This part lengthens a UPS support rail to suit the rack's depth. It slides 220 mm in the front half, whose top hook is closed over it last, and bolts to the rear post.

Measure x outward from the front half's inner face, y back from the front post and z up from the rail's underside, with the rail shut.

The guide leaves x 1.6 to 8.3 and z 8.0 to 41.0. Its floor is five hooks, 30 mm long, centred at y 84, 166, 248, 330 and 432; its web is unbroken only above z 20.5. From y 335 to 465 a top hook also closes the outer side down to z 32, with its leg at x 8.3 to 9.9. A finger at y 450, x 3.8 to 8.3, z 25.7 to 27.3, is there to stop you at full travel; the top hook's end at y 465 stops you when shut.

The rear post's face is at y 480, with M6 screws at x 11, z 5.4 and 37.2. It carries 104 N at full travel, 235 mm behind the guide. The length must hold by itself against 4 N, yet move by hand. We need 30,000 a year, for dry rooms.

The guide's room is 6.7 by 33 mm, so I make a flat bar with both long edges hemmed outward: 6.4 mm thick over the hems and 32.7 mm deep. That leaves 0.15 mm on every side, and the round hems slide well. A 6 mm ramp leads the lower hem into each hook.

The material is 1.6 mm galvanised steel DX51D+Z, formed in a progressive die. Bending is 104 x 235 = 24 N·m; a plain strip of that depth, at 285 mm³, would see 86 MPa, and the hems lower that.

A tooth on the upper hem ends at y 230, so it meets the finger after 220 mm. The tail steps up at y 465 to form the shut stop. The lower hem ends 18 mm before the upper, so the tail gains depth before the second hem is gone.

A tongue, 55 by 8 mm, presses on the unbroken web with about 10 N to hold the length. Bent only as far as that web, it would touch and hold nothing, so the die bends it 1.2° further inward, which is 1.15 mm at its tip. The play takes back 0.15 mm, and the other 1.0 mm, at 10 N/mm, gives the 10 N. The hems press as hard on the hooks, so at a friction of 0.2 the rail just holds 2 x 10 x 0.2 = 4 N. The program draws the tongue free, so its tip, at x 0.45, overlaps the front half's web. A tab at the nose gives a finger something to push, and cannot pass the top hook. The rear flange has extruded M6 collars.

CAD program (CadQuery, mm):

```python
"""Right rear section."""

import cadquery as cq

T = 1.6
R = 1.6  # inside bend radius
BEND = R + T  # outside bend radius
RELIEF = 2  # width of the slots beside a hook or tongue
RUN_OUT = 6  # long bends end on a slant of this length, which leaves no notch in the web
CORNER, SMALL_CORNER = 2.5, 1.5
CLOSED = 480
HEIGHT = 42.6
TRAVEL = 220
PLAY = 0.15  # on each side of the rear section, sized by the press that closes the top hook
FLANGE = 19
HOLE_X, HOLE_PITCH, THREAD = 11, 31.75, 6  # hole columns 465.1 apart leave 443.1 between the webs, for cases to 440
HOLE_Z = [(HEIGHT - HOLE_PITCH) / 2, (HEIGHT + HOLE_PITCH) / 2]
TAPER_Y = 8  # the flange's folded piece reaches this far from the post, where it joins the web
COLLAR, MOUTH = 1.5, 0.5  # extruded and roll-tapped: 2.6 full turns, for screws tightened to 3 N m
FRONT_LENGTH = 465
HOOK_LENGTH = 30
END_HOOK = 432
HOOK_ROOT = BEND + T
HOOK_Z = HOOK_ROOT + R  # underside of their floors
HEM_DEPTH = 12
LEAD_IN = 6  # ramp on the lower hem, which lifts it into each hook as the rail shuts
REAR_X = T + PLAY
REAR_LOW, REAR_HIGH = HOOK_Z + T + PLAY, HEIGHT - T - PLAY
REAR_MIDDLE = (REAR_LOW + REAR_HIGH) / 2
TAB_Y, TAB_TIP, TAB_LOW, TAB_TOP = 22, 14.5, 29, 37  # push tab at the nose; it cannot pass the top hook
REAR_Y = TAB_Y + BEND + T
TAIL_Y, TAIL_RADIUS = END_HOOK + HOOK_LENGTH / 2, 8
LOWER_HEM_END, UPPER_HEM_END = (y - CORNER - RUN_OUT for y in (TAIL_Y, FRONT_LENGTH))
TONGUE_Y, TONGUE_LENGTH, TONGUE_WIDTH = 45, 55, 8
TONGUE_X = T - 1.15  # inner face of its free tip, bent 1.2 degrees past the face of the front half's web, to press with 10 N
HEM_X, HEM_EDGE = REAR_X + BEND, REAR_HIGH - HEM_DEPTH  # axis of the hems, and the edge of the upper one
FINGER_Y = FRONT_LENGTH - 15
TOOTH_Y, TOOTH_LENGTH, TOOTH_DEPTH = FINGER_Y - TRAVEL, 12, 4


def folded(x, y, web_end, tip):
    """A section of folded sheet with its outside corner at (x, y): a web along y to web_end, and a leg along x to tip."""
    return (
        cq.Workplane("XY")
        .moveTo(x, web_end)
        .lineTo(x, y + BEND)
        .tangentArcPoint((BEND, -BEND))
        .lineTo(tip, y)
        .lineTo(tip, y + T)
        .lineTo(x + BEND, y + T)
        .tangentArcPoint((-R, R))
        .lineTo(x + T, web_end)
        .close()
    )


def quarter_bend(length):
    """A bend from +x round to -z, from y = -length to 0."""
    quarter = cq.Workplane("XZ").moveTo(0, -BEND).rect(BEND, BEND, centered=False).extrude(length)
    return cq.Workplane("XZ").circle(BEND).circle(R).extrude(length).intersect(quarter)


def run_out(length):
    """A bend from +x round to -z, whose blank is cut on a slant: it grows from nothing at y = -length to a quarter turn at 0."""
    size = BEND + T
    slant = cq.Workplane("XZ").moveTo(-size, -size).rect(size, size, centered=False).twistExtrude(length, 90)
    return quarter_bend(length).cut(slant)


def post_flange(web_x, height):
    """The end of a web, turned outward and tapped for two rack screws; y = 0 bears on the post."""
    holes = [(HOLE_X, z) for z in HOLE_Z]
    collars = cq.Workplane("XZ", origin=(0, T, 0)).pushPoints(holes).circle((THREAD + T) / 2).extrude(-COLLAR)
    threads = cq.Workplane("XZ").pushPoints(holes).circle(THREAD / 2).extrude(-(T + COLLAR))
    return (
        folded(web_x, 0, TAPER_Y, FLANGE)
        .extrude(height)
        .union(collars)
        .cut(threads)
        .faces("<Y").edges("%CIRCLE").fillet(MOUTH)
        .edges("|Y and >X").fillet(CORNER)
    )


def hem(length):
    """A hem turned outward and up, around the y axis."""
    edge = HEM_DEPTH - BEND
    return (
        cq.Workplane("XZ")
        .moveTo(-BEND, 0)
        .threePointArc((0, -BEND), (BEND, 0))
        .lineTo(BEND, edge)
        .lineTo(R, edge)
        .lineTo(R, 0)
        .threePointArc((0, -R), (-R, 0))
        .close()
        .extrude(-length)
    )


low, high = REAR_LOW + BEND, REAR_HIGH - BEND
web = REAR_X + T / 2

# Web, and its tail, whose shoulder meets the top hook as the rail shuts
rear = (
    cq.Workplane("YZ", origin=(REAR_X, 0, 0))
    .polyline([
        (REAR_Y, low), (TAIL_Y, low), (FRONT_LENGTH, 0), (CLOSED - TAPER_Y, 0), (CLOSED - TAPER_Y, HEIGHT),
        (FRONT_LENGTH, HEIGHT), (FRONT_LENGTH, high), (REAR_Y, high),
    ])
    .close()
    .extrude(T)
)
for (y, z), radius in (((TAIL_Y, low), TAIL_RADIUS), ((FRONT_LENGTH, high), CORNER), ((FRONT_LENGTH, HEIGHT), SMALL_CORNER)):
    rear = rear.edges(cq.selectors.NearestToPointSelector((web, y, z))).fillet(radius)
rear = rear.union(post_flange(REAR_X, HEIGHT).mirror("XZ", (0, CLOSED / 2, 0)))

# Hems, both turned outward
lower_hem = hem(LOWER_HEM_END - REAR_Y - LEAD_IN).translate((HEM_X, REAR_Y + LEAD_IN, low))
upper_hem = hem(UPPER_HEM_END - REAR_Y).mirror("XY").translate((HEM_X, REAR_Y, high))
hem_end = run_out(RUN_OUT).rotate((0, 0, 0), (0, 0, 1), 180)
rear = (
    rear.union(lower_hem)
    .union(upper_hem)
    .union(hem_end.translate((HEM_X, LOWER_HEM_END, low)))
    .union(hem_end.mirror("XY").translate((HEM_X, UPPER_HEM_END, high)))
)

# Lead-in: the lower hem grows through one quarter turn, then the other
ramp = run_out(LEAD_IN / 2).mirror("YZ")
rear = (
    rear.union(ramp.translate((HEM_X, REAR_Y + LEAD_IN / 2, low)))
    .union(ramp.rotate((0, 0, 0), (0, 1, 0), -90).translate((HEM_X, REAR_Y + LEAD_IN, low)))
    .union(quarter_bend(LEAD_IN / 2).mirror("YZ").translate((HEM_X, REAR_Y + LEAD_IN, low)))
)

# Stop tooth, on the edge of the upper hem
tooth = cq.Workplane("XY").box(T, TOOTH_LENGTH, TOOTH_DEPTH, centered=False).translate(
    (HEM_X + R, TOOTH_Y - TOOTH_LENGTH, HEM_EDGE - TOOTH_DEPTH)
)
around_tooth = cq.selectors.BoxSelector(
    (HEM_X, TOOTH_Y - TOOTH_LENGTH - 1, HEM_EDGE - TOOTH_DEPTH - 1),
    (HEM_X + BEND + 1, TOOTH_Y + 1, HEM_EDGE + 1),
)
rear = rear.union(tooth).edges("|X").edges(around_tooth).fillet(T / 2)

# Push tab
tab = (
    folded(REAR_X, TAB_Y, REAR_Y, TAB_TIP)
    .extrude(TAB_TOP - TAB_LOW)
    .edges("|Y and >X").fillet(SMALL_CORNER)
    .translate((0, 0, TAB_LOW))
)
rear = rear.union(tab)

# Friction tongue, in its window, as it stands before the front half's web presses it back
inner = cq.Workplane("YZ", origin=(REAR_X, TONGUE_Y, REAR_MIDDLE))
window = (
    inner.center((TONGUE_LENGTH + RELIEF) / 2, 0)
    .rect(TONGUE_LENGTH + RELIEF, TONGUE_WIDTH + 2 * RELIEF)
    .extrude(T)
)
reliefs = (
    inner.pushPoints([(0, -(TONGUE_WIDTH + RELIEF) / 2), (0, (TONGUE_WIDTH + RELIEF) / 2)])
    .circle(RELIEF / 2)
    .extrude(T)
)
tip = TONGUE_Y + TONGUE_LENGTH
tongue = (
    cq.Workplane("XY", origin=(0, 0, REAR_MIDDLE - TONGUE_WIDTH / 2))
    .polyline([(REAR_X, TONGUE_Y), (REAR_X + T, TONGUE_Y), (TONGUE_X + T, tip), (TONGUE_X, tip)])
    .close()
    .extrude(TONGUE_WIDTH)
    .edges("|X and >Y").fillet(CORNER)
)
rear = rear.cut(window.union(reliefs)).union(tongue)

result = rear
```
